A robotic mower's chassis leaves the corner behind its left drive wheel open, and this part closes it and takes knocks there. Measure x forward from the wheel axle, y left from the middle, z up from the lawn. The pad hangs under a chassis floor at z 52, on two 3.5 mm screws at x -85 and -68, y 105. The inner wall of the chassis' wheel housing, 3.5 mm thick at y 111.5 to 115, ends toward the tail at about x -94; just inboard of it the chassis is open to the rear. The wheel needs a free radius of 93 mm about x 0, z 78. Above, the shell's edge moves 5 mm level in any direction; it climbs from z 100 at y 75 to z 129 at y 179, and nothing may show beyond x -117 or y 179. Backing onto a stone, the mower pushes with up to 95 N. The pad sees rain, grass and sun, and 20,000 are needed a year.

The shape is a hollow corner with one curved side, so I mould it, in PP-GF30: stiff, and indifferent to wet. Walls of 3 mm follow the tail's outline, and the wheel's side is cut to the 93 mm radius. Where that cut runs down, it leans 3.3 degrees so that the mould's halves can shut along it.

The top edge stays 1 to 3 mm under the shell's edge, so the shell can float across it. A flat foot, 3 mm thick, lies against the chassis floor and takes both screws through 3.9 mm holes. The inside corners where the walls meet the foot are rounded by 1 mm.

The screws sit well inboard of the tail face, so a knock would bend the walls about them. An upright rib, 1.8 mm thick, therefore runs forward from the tail face and ends about a millimetre short of the wheel housing's inner wall, in line with it at y 112.5. Once the pad has flexed that far, the rib passes the push straight on: 95 N over some 72 mm² is 1.3 MPa.

The model, in CadQuery:

```python
"""Left corner pad."""

import math
import cadquery as cq

WALL = 3
THIN_R = 1
SHUT_OFF = 3.3  # the least lean, in degrees, of an edge along which a mould's halves shut on each other
FLOOR_Z = 52
GRIP_Z = 92
ARCH_Z = 78
ARCH_R = 93
ARCH_END_Z = 128
WELL_Y = 115
UP = cq.Vector(0, 0, 1)


def tan(degrees):
    return math.tan(math.radians(degrees))


def polar(r, degrees):
    return r * math.cos(math.radians(degrees)), r * math.sin(math.radians(degrees))


def plan(corners, z, grow=0):
    """A wire at z through corners (anticlockwise), grown all round."""
    points, grown = [cq.Vector(x, y, z) for x, y in corners], []
    for before, here, after in zip(points[-1:] + points, points, points[1:] + points[:1]):
        a, b = (here - before).normalized(), (after - here).normalized()
        out = (a + b).cross(UP).normalized()
        grown.append(here + out * (grow / math.cos(a.getAngle(b) / 2)))
    return cq.Wire.makePolygon(grown, close=True)


def across(profile):
    """A side view in the YZ plane, extruded to the left."""
    return cq.Workplane("YZ").polyline(profile).close().extrude(-200)


BUMPER_SCREWS = [(-85, 105), (-68, 105)]


def bumper_body(t):
    """A corner pad behind a wheel, or the room in it."""
    low = [(-101.5, 96), (-60, 96), (-60, 158), (-90, 150), (-98, 143)]
    high = [(-122, 63), (-60, 63), (-60, 179), (-88, 178), (-108, 165)]
    wires = [plan(corners, z, -1.07 * t) for corners, z in ((low, FLOOR_Z - WALL - 1), (high, ARCH_END_Z))]
    body = cq.Workplane(obj=cq.Solid.makeLoft(wires, True))
    return body.intersect(
        across([(40, FLOOR_Z - WALL + t), (114, FLOOR_Z - WALL + t), (190, 67 + t), (190, 140), (40, 140)])
    )


def bumper_top():
    """All that lies under the shell's rear edge."""
    return across([(40, 0), (200, 0), (200, 126.5), (169, 126.5), (163, 123.5), (123, 109), (75, 97), (40, 97)])


def wheel_room():
    middle, rear = polar(ARCH_R, 135), polar(ARCH_R, 180 - SHUT_OFF)
    return (
        cq.Workplane("XZ", origin=(0, 100, 0))
        .moveTo(0, 0)
        .lineTo(0, ARCH_Z + ARCH_R)
        .threePointArc((middle[0], ARCH_Z + middle[1]), (rear[0], ARCH_Z + rear[1]))
        .lineTo(rear[0] - (ARCH_Z + rear[1]) * tan(SHUT_OFF), 0)
        .close()
        .extrude(-100)
    )


# rounded where the walls meet the foot
near = cq.selectors.NearestToPointSelector
room = (
    bumper_body(WALL)
    .edges(near((-98, 105, 52)) + near((-97, 130, 56)) + near((-80, 97, 52)))
    .fillet(THIN_R)
)

# 60 x 120 at its foot, wider above
grow = 90 * tan(0.6)
clearance = (
    cq.Workplane("YX", origin=(-66, 58, 130))
    .rect(120 + 2 * grow, 60 + 2 * grow)
    .extrude(90, taper=0.6)
)

foot = (
    cq.Workplane("YX", origin=(-79.5, 105, FLOOR_Z))
    .placeSketch(cq.Sketch().rect(16, 36).vertices().fillet(2))
    .extrude(WALL, taper=1)
)

# takes a knock to the chassis; 1.8 thick at its tip
rib_height = GRIP_Z - (FLOOR_Z - 2)
grow = rib_height * tan(0.6)
rib = (
    cq.Workplane("XY", origin=((-120 - 95.2) / 2, WELL_Y - 2.5, FLOOR_Z - 2))
    .rect(120 - 95.2 + 2 * grow, 1.8 + 2 * grow)
    .extrude(rib_height, taper=0.6)
    .intersect(bumper_body(1))
)

screws = cq.Workplane("XY", origin=(0, 0, 40)).pushPoints(BUMPER_SCREWS).circle(3.9 / 2).extrude(20)

result = (
    bumper_body(0)
    .intersect(bumper_top())
    .cut(room)
    .cut(wheel_room())
    .cut(clearance)
    .union(foot)
    .union(rib)
    .cut(screws)
)
```
